When a wafer cassette is tipped upright, its H-bar end comes to rest on this pad, which sets the height of the wafers for a robot. The pad stands on the floor of a 2 mm sheet deck, 106 mm long in y and open from below. The datum is the centre of that floor, with y toward the door. A tipping tray closes round the pad: its window is 95 x 110 mm and its top lies 10.5 mm above the floor. The pad must take the cassette 0.3 to 2 mm above the tray. A locator bar lies across it at y = 20, held by two M4 screws at x = ±37.25. The load is 45 N, plus 100 N from a hand. It works in vacuum; 150 a year.

Height is what matters, so I face both sides of a 6061-T6 plate to 11.5 mm. That puts the seat 1 mm above the closed tray, near the middle of the allowed band, with room for the scatter of the parts below.

In plan it is 92 x 106 mm with 5 mm corners. This fills the deck's length and leaves 1.5 and 2 mm to the tray's window. The load of 145 N is nothing on that area. The upper edge has a 0.5 mm chamfer, so the cassette meets no sharp corner.

Four M3 threads in the underside, at (±25, ±42), take screws from below and leave the seat unbroken there. They are blind, so their screws must be vented. The M4 holes for the locator run through, but the deck closes them, so those screws are vented too. Two further rows of M4 holes lie at y = -7.5 and -19.5.

The part in build123d (millimetres):

```python
"""Pad."""

from math import radians, tan
from build123d import *

Z = Vector(0, 0, 1)
LEFT, RIGHT = SIDES = (-1, 1)
FROM_FOOT = (Align.CENTER, Align.CENTER, Align.MIN)
PITCH = {3: 0.5, 4: 0.7, 5: 0.8, 6: 1}
EDGE = 0.5
DECK_LENGTH = 106
PAD_W = 92
PAD_T = 11.5
PAD_SCREWS = [(x, y) for x in (-25, 25) for y in (-42, 42)]  # from below
LOCATOR_X = 37.25
LOCATOR_Y = 20
SPARE_ROWS = (-7.5, -19.5)


def holes(mouths, way, d, depth, sink=0):
    """Holes that run from their mouths along way, countersunk to the diameter sink."""
    with Locations(*[Plane(mouth, z_dir=way) for mouth in mouths]):
        Cylinder(d / 2, depth, align=FROM_FOOT, mode=Mode.SUBTRACT)
        if sink:
            Cone(sink / 2, d / 2, (sink - d) / 2, align=FROM_FOOT, mode=Mode.SUBTRACT)


def drill_points(floors, way, d, angle=118):
    with Locations(*[Plane(floor, z_dir=way) for floor in floors]):
        Cone(d / 2, 0, d / 2 / tan(radians(angle / 2)), align=FROM_FOOT, mode=Mode.SUBTRACT)


def tapped(mouths, way, d, screw_depth, point=False):
    """Blind threads, with room for the tap's lead and the drill beyond it."""
    drill, depth = d - PITCH[d], screw_depth + 3.2 * PITCH[d]
    holes(mouths, way, d, screw_depth + 1.6 * PITCH[d])
    holes(mouths, way, drill, depth)
    if point:
        drill_points([Vector(mouth) + way * depth for mouth in mouths], way, drill)


with BuildPart() as pad:
    with BuildSketch():
        RectangleRounded(PAD_W, DECK_LENGTH, 5)
    extrude(amount=PAD_T)
    chamfer(pad.edges().group_by(Axis.Z)[-1], EDGE)
    holes([(s * LOCATOR_X, y) for s in SIDES for y in (LOCATOR_Y, *SPARE_ROWS)], Z, 4, PAD_T)
    tapped(PAD_SCREWS, Z, 3, 6)

result = pad.part
```
